- Leads 15 W from a computer's mounting tray into the end flange of a sealed acrylic tube, whose outside the sea cools. It also carries that end of the tray.
- Positions are from the tube's axis. The tube's bore is 75.
- Flange: a flat ring face, 58 inside and 75.9 outside, with M3 holes on a 66 circle at 0, 90, 180 and 270°.
- Tray: aluminium, 50 wide and 8 thick, lying 12 to 20 below the axis. It butts against this piece and has two M4 holes in its end, 16 below the axis and 14 to each side.
- Cables pass from the flange's bore to the boards above the tray.
- No more than 10 K lost at the joints.
- Dry air; 20 a year.

The tray's end offers only 50 × 8 = 400 mm² for the heat. With 0.1 mm of paste at 1 W/m K that joint loses about 4 K at 15 W; the flange face is several times larger and loses less.

The piece is a disc, 74 across, cut open above the tray's top face. The opening, 59 across, passes the cables. Below it the disc stays solid, so heat spreads from the whole tray end to the flange.

It is 8 mm plate, as thick as the tray, which gives the heat a wide path and the screws a stiff seat. Four 3.4 holes take the flange's screws and two of 4.5 the tray's.

Laser-cutting gives the outline, and the holes are drilled. The faces stay bare, as an anodised layer would hinder the heat and dry air does not call for one.

The part in build123d (millimetres):

```python
"""Heat ring. Leads the computer's heat from the tray into the aft flange, with paste on both faces.

The whole path from the computer to the sea takes 2.5 K/W, most of it along the tray.
"""

import math
from build123d import *

CLEAR = {2: 2.4, 2.5: 2.9, 3: 3.4, 4: 4.5, 5: 5.5, 6: 6.6}  # ISO 273 medium
TUBE_BORE = 75
FLANGE_BORE = 58
RING_T = 8
RING_PCD = 66
TRAY_Y = -20
TRAY_T = 8
TRAY_SCREW_X = 14
CUT, SIDES = Mode.SUBTRACT, (-1, 1)
UP = (0, 0, 1)
HANGING = (Align.CENTER, Align.CENTER, Align.MAX)


def seat(at, z=UP, x=None):
    """A place on a face; z points out of the material."""
    return Location(Plane(origin=at, z_dir=z, x_dir=x))


def circle_of(n, pcd, z, out=UP, start=0):
    return [Rot(0, 0, start + 360 * k / n) * seat((pcd / 2, 0, z), out) for k in range(n)]


def outline(points, radius=0):
    """A polygon. A third number rounds that corner, or chamfers it if negative."""
    ends = []
    for k, p in enumerate(points):
        r, here = p[2] if len(p) > 2 else radius, Vector(p[:2])
        a, b = ((Vector(q[:2]) - here).normalized() for q in (points[k - 1], points[(k + 1) % len(points)]))
        half = math.radians(a.get_angle(b)) / 2
        back = r / math.tan(half) if r > 0 else -r
        crown = here + (a + b).normalized() * (r / math.sin(half) - r) if r > 0 else None
        ends.append((here + a * back, crown, here + b * back))
    with BuildSketch() as sketch:
        with BuildLine():
            for k, (start, crown, end) in enumerate(ends):
                if (start - ends[k - 1][2]).length > 1e-6:
                    Line(ends[k - 1][2], start)
                if crown is not None:
                    ThreePointArc(start, crown, end)
                elif start != end:
                    Line(start, end)
        make_face()
    return sketch.sketch


def oblong(x0, x1, y0, y1, radius=0):
    return outline([(x0, y0), (x1, y0), (x1, y1), (x0, y1)], radius)


def discs(d, spots=((0, 0),), bore=0):
    with BuildSketch() as sketch, Locations(*spots):
        Circle(d / 2)
        if bore:
            Circle(bore / 2, mode=CUT)
    return sketch.sketch


def slab(sketch, low, high, mode=Mode.ADD, on=Plane.XY):
    """Extrudes a sketch between two heights over a plane."""
    extrude((on.offset(low) * sketch).faces(), high - low, dir=on.z_dir, mode=mode)


def drill(places, d, depth, mode=CUT):
    with Locations(*places):
        Cylinder(d / 2, depth, align=HANGING, mode=mode)


def ring_with_segment(top):
    """Solid below that height."""
    slab(discs(TUBE_BORE - 1) - (discs(FLANGE_BORE + 1) & oblong(-40, 40, top, 40)), 0, RING_T)
    drill(circle_of(4, RING_PCD, RING_T), CLEAR[3], RING_T)


TRAY_END_SCREWS = [(s * TRAY_SCREW_X, TRAY_Y + TRAY_T / 2) for s in SIDES]

with BuildPart() as ring:
    ring_with_segment(TRAY_Y + TRAY_T)
    slab(discs(CLEAR[4], TRAY_END_SCREWS), 0, RING_T, CUT)

result = ring.part
```
